- Ends the piston rod of a motion platform's leg, and carries the swivel bearing that joins rod to fork.
- Datum: the rod's end face; distances run outward from it.
- Rod: steel tube, 35 mm outside, 25.4 mm bore. The fixing to it is open, but must come apart for repair.
- Bearing: 15 mm bore with 0.5 mm chamfers, 15.9 mm wide, from 10.1 to 26.0 mm. Its inner ring must be clamped endwise; the ring's face reaches 21 mm diameter.
- The fork's hub, which turns about the rod, begins at 5.0 mm. Inside it a circlip of 31 mm inner diameter lies in front of the bearing.
- Load: 5 kN push or pull along the axis.
- Indoor; the piece is partly exposed.
- 360 a year.

Everything here is round and on one axis, so the cap is turned from C45, with zinc against rust.

A spigot 15 mm long, threaded M28 × 1.5 over 12 mm, goes into the rod's mouth and leaves 3.5 mm of tube wall outside it. A flange 34.5 mm across seats on the rod's end. It is 4 mm thick, which keeps it 1 mm clear of the turning hub, and two flats 30 mm apart take a spanner.

A 20 mm neck then passes through the circlip to the bearing's shoulder at 10.1 mm. Less the chamfers, push acts on the ring between 16 and 19.4 mm diameter: 5,000 N on 94 mm² is 53 MPa.

The 15 mm journal stops 0.3 mm short of the bearing's far side, so that a washer clamps the ring and not the journal. An M6 thread 17 mm deep in its end holds that washer and takes the pull.

The part in FreeCAD (millimetres):

```python
"""Rod cap."""

import FreeCAD as App
import Part
from FreeCAD import Vector

PITCH = {3: 0.5, 4: 0.7, 5: 0.8, 6: 1, 8: 1.25, 10: 1.5}
TAP_DRILL = {3: 2.5, 4: 3.3, 5: 4.2, 6: 5, 8: 6.8, 10: 8.5}
LEAD_IN = 0.5
LEG = 545
FORK_REACH = 38
SWIVEL_BORE = 15
SWIVEL_W = 15.9
SWIVEL_FROM = FORK_REACH + 4
ROD = 35
ROD_TIP_Z = 477
CAP_THREAD, CAP_THREAD_L, CAP_FLANGE_T, CAP_FLATS = 28, 15, 4, 30
CAP_SHOULDER = LEG - SWIVEL_FROM - SWIVEL_W - ROD_TIP_Z
CAP_TOP = CAP_SHOULDER + SWIVEL_W - 0.3
CAP_SHAPE = [(CAP_THREAD, -CAP_THREAD_L, 1), (CAP_THREAD, 0), (ROD - 0.5, 0, 0.3), (ROD - 0.5, CAP_FLANGE_T, 0.3), (20, CAP_FLANGE_T), (20, CAP_SHOULDER, 0.3), (SWIVEL_BORE, CAP_SHOULDER), (SWIVEL_BORE, CAP_TOP, LEAD_IN)]
CAP_RELIEF = (25.7, -3, 0)
CAP_SCREW_DEPTH = 17


def bore(d, depth, z):
    """A round hole into the level face at z."""
    return Part.makeCylinder(d / 2, depth, Vector(0, 0, z - depth))


def tapped(size, depth, z):
    """A blind thread, drilled three pitches deeper."""
    return bore(size, depth, z).fuse(bore(TAP_DRILL[size], depth + 3 * PITCH[size], z))


def chamfered(shape):
    """The (diameter, z) corners of a turned outline whose corners are (diameter, z) or (diameter, z, chamfer)."""
    ends = [(0, shape[0][1]), *shape, (0, shape[-1][1])]
    out = []
    for before, (d, z, *edge), after in zip(ends, shape, ends[2:]):
        for other in (before, after) if edge else ():
            way = Vector((other[0] - d) / 2, other[1] - z, 0).normalize() * edge[0]
            out.append((d + 2 * way.x, z + way.y))
        out += [] if edge else [(d, z)]
    return out


def half_outline(shape):
    return [(0, shape[0][1]), *((d / 2, z) for d, z in chamfered(shape)), (0, shape[-1][1])]


def half_section(shape):
    """The face that is revolved about z to give that outline."""
    points = [Vector(x, 0, z) for x, z in half_outline(shape)]
    return Part.Face(Part.makePolygon(points + points[:1]))


def groove(d, start, end):
    outside = Part.makeCylinder((d + 20) / 2, end - start, Vector(0, 0, start))
    inside = Part.makeCylinder(d / 2, end - start, Vector(0, 0, start))
    return outside.cut(inside)


cap = half_section(CAP_SHAPE).revolve(Vector(0, 0, 0), Vector(0, 0, 1), 360)
cap = cap.cut(groove(*CAP_RELIEF)).removeSplitter()
flats = Part.makeBox(CAP_FLATS, 2 * ROD, 4 * CAP_TOP, Vector(-CAP_FLATS / 2, -ROD, -2 * CAP_TOP))
cap = cap.common(flats)
cap = cap.cut(tapped(6, CAP_SCREW_DEPTH, CAP_TOP))

result = cap.removeSplitter()
Part.show(result)
```
